A lifting deck carries welded assemblies of up to 1,000 kg. This part is the broad support across one end of it, and the base for the customer's fixtures.

Datum: the support's centre, on the deck's centre line.
- The deck is a painted steel frame with a 6 mm top plate, 610 mm wide, which may be welded to.
- The deck's other supports stand 12 mm above the plate; the work must lie level on all of them.
- Fixtures use four M10 screws, 70 mm ahead of and behind the centre and 240 mm to either side. The 6 mm plate is too thin to hold them.
- Up to half the load, 5 kN, may rest here.
- Room lengthways: 117 mm ahead, where the plate has a slot, and 295 mm behind, where the next supports begin.
- Dust and spatter; work is set down about once a minute.
- 36 a year.

The support needs a set height and threads with enough depth, and plate gives both. I cut it from 12 mm S235, which matches the other supports without machining. An M10 screw gets 1.2 diameters of thread, where the deck alone offers 6 mm.

It is 220 mm long by 600 wide. Lengthways it ends 110 mm from its centre, 7 mm short of the slot, and leaves 40 mm of metal beyond the screws' centres. Across, it stops 5 mm inside the plate's edge on each side, which leaves a ledge for the fillet weld.

One full-width piece keeps all four threads in a single flat surface, and stiffens the thin deck between the fixture points. Spread over it, 5 kN is a pressure of only 0.04 MPa. The threads are drilled and tapped in a jig after cutting. Corners have a 5 mm radius so that they do not catch the work.

The model, in build123d:

```python
"""Cross pad. The pads are tapped M10 for the customer's fixtures."""

from build123d import *

DECK_W = 620
PAD_W, PAD_T = 120, 12
CROSS_PAD = (220, DECK_W - 20)
PAD_Y = (CROSS_PAD[1] - PAD_W) / 2
SIDES = (-1, 1)


def plate(length, width, t, corner, d=0, holes=()):
    with BuildPart() as p:
        with BuildSketch():
            RectangleRounded(length, width, corner)
        extrude(amount=t)
        if holes:
            with Locations(*holes):
                Hole(d / 2)
    return p.part


result = plate(*CROSS_PAD, PAD_T, 5, 10, [(sx * 70, sy * PAD_Y) for sx in SIDES for sy in SIDES])
```
